- Job: carry a cable chain lying flat behind a robot's slide, and close the slide's rear side against splashes.
- Datum: middle of the travel, the bed's rear edge and its underside.
- Bed edge: M3 threads 6 up, at 0, ±130, ±255 and ±380 along.
- Chain: 28 mm thick, its two runs 46 and 142 behind the edge. Its loop comes as far as 463 to the left.
- The slide's cover hangs 10.25 behind the edge, down to 27 up.
- The moving carriage passes 2.5 behind the edge and, over the wall, 34.5 up. A box under it runs 4 up, from 64 to 164 behind the edge.
- A fixed cable box stands on the tray from 393 to 442 on the right, 14 to 166 behind the edge. An upright plate closes it at 442.
- The bed is bolted down on the counter, and the tray lies on the counter too.
- Water must run off. Quantity: 2 a year.

One bent channel does both jobs. Its front leg is the slide's rear wall: 33 high, so it laps 6 mm behind the cover's edge and stays 1.5 under the carriage. The rear lip is 20 high, above the middle of the chain, which lies at 15. It stands 168 back, 3 mm clear of the moving box and 1 of the fixed one.

The sheet is 5052 aluminium, which takes the inside bend of one thickness. At 1 mm it leaves 3 mm under the box and 1.5 beside the carriage.

Six openings of 114 x 52 are meant to drain the floor. They lie between the chain's runs and leave 8 mm of solid floor beside each. A plain counter would close them from below, and water would stand in them 1 mm deep. So the counter's designer is asked for a 20 mm drain hole under the middle of each, at ±65, ±195 and ±325 along and 94 behind the bed's edge, with a gutter below that leads to the waste. The model still lacks these holes and the gutter. Until the counter has them, water does not run off as it must, so they come before the tray is made. The tray starts 470 left of the middle, 7 past the loop, and ends 0.3 short of the plate. At 912 long it does not fit the tumbler, so its cut edges are brushed before bending.

CAD program (build123d, mm):

```python
"""Chain tray. x runs to the right, seen from behind the slide, and y to the front; y = 0 is the bed's middle, 60 in front of its rear edge."""

import math
from build123d import *

CLEAR = {2: 2.4, 2.5: 2.9, 3: 3.4, 4: 4.5, 5: 5.5, 6: 6.6, 8: 9}  # ISO 273
BED_WIDTH = 120
GUARD_T = 1
GUARD_TOP = 33
WALL_SCREWS_X, WALL_SCREW_Z = (-380, -255, -130, 0, 130, 255, 380), 6
TRAY_FROM, TRAY_REAR, TRAY_LIP, TRAY_DRAINS_X, TRAY_DRAIN = -470, 228, 20, range(-325, 326, 130), (114, 52)
CHAIN_LANES = (106, 202)
SOCKET_BOX = (74, 226, 393, 442)
GUARDS_TO = SOCKET_BOX[3] - 0.3
CUT = Mode.SUBTRACT
UP = (Align.CENTER, Align.CENTER, Align.MIN)


def polar(r, angle, centre=(0, 0)):
    return centre[0] + r * math.cos(math.radians(angle)), centre[1] + r * math.sin(math.radians(angle))


def outline(circles, grow=0):
    """The face inside a string drawn counterclockwise round circles (x, y, r); a negative r is a hollow corner."""
    circles = [(Vector(x, y), r + grow) for x, y, r in circles]
    runs = []
    for (a, ra), (b, rb) in zip(circles, circles[1:] + circles[:1]):
        out = Vector(*polar(1, math.degrees(math.atan2((b - a).Y, (b - a).X) - math.acos((ra - rb) / (b - a).length))))
        runs.append((a + out * ra, b + out * rb))
    edges = []
    for (p, q), (r, _) in zip(runs, runs[1:] + runs[:1]):
        edges.append(Edge.make_line(p, q))
        if (r - q).length > 1e-6:
            edges.append(Edge.make_tangent_arc(q, q - p, r))
    return Face(Wire(edges))


def oblong(x0, x1, y0, y1, r=0):
    return outline([(x0 + r, y0 + r, r), (x1 - r, y0 + r, r), (x1 - r, y1 - r, r), (x0 + r, y1 - r, r)])


def pad(face, z0, z1, mode=Mode.ADD, at=Pos()):
    extrude(at * Pos(0, 0, z0) * face, amount=z1 - z0, dir=Plane(at).z_dir, mode=mode)


def disc(d, z0, z1, points=((0, 0),), mode=Mode.ADD, at=Pos()):
    with Locations(*[at * Pos(x, y, min(z0, z1)) for x, y in points]):
        Cylinder(d / 2, abs(z1 - z0), align=UP, mode=mode)


def holes(d, z0, z1, points=((0, 0),), at=Pos()):
    disc(d, z0, z1, points, CUT, at)


def cross_holes(d, depth, places):
    """Holes that run down the z of each place."""
    for place in places:
        holes(d, 0, -depth, at=place)


def bed_edge(way, xs, out=0):
    """Places on the bed's front (1) or rear (-1) edge that look outward."""
    return [Pos(x, way * (BED_WIDTH / 2 + out), WALL_SCREW_Z) * Rot(-90 * way, 0, 0) for x in xs]


def channel(x0, x1, y0, y1, legs, t):
    """Sheet bent to a U along x, with an inner radius of one thickness: its web lies on z = 0 and its legs rise to those heights."""
    across = Plane.YZ.location
    with BuildPart() as sheet:
        pad(oblong(y0, y1, 0, 2 * max(legs), 2 * t), x0, x1, at=across)
        pad(oblong(y0 + t, y1 - t, t, 3 * max(legs), t), x0, x1, CUT, across)
        for y, high in zip((y0, y1), legs):
            pad(oblong(y - (y1 - y0) / 2, y + (y1 - y0) / 2, high, 3 * max(legs)), x0, x1, CUT, across)
    return sheet.part


TRAY_DRAINS = [(x, -sum(CHAIN_LANES) / 2) for x in TRAY_DRAINS_X]  # the counter's 20 mm drain holes belong under these points


def drain(centre):
    (x, y), (length, width) = centre, TRAY_DRAIN
    return oblong(x - length / 2, x + length / 2, y - width / 2, y + width / 2, 10)


with BuildPart() as tray:
    add(channel(TRAY_FROM, GUARDS_TO, -TRAY_REAR, -BED_WIDTH / 2, (TRAY_LIP, GUARD_TOP), GUARD_T))
    for centre in TRAY_DRAINS:
        pad(drain(centre), 0, GUARD_T, CUT)
    cross_holes(CLEAR[3], GUARD_T, bed_edge(-1, WALL_SCREWS_X, GUARD_T))

result = tray.part
```
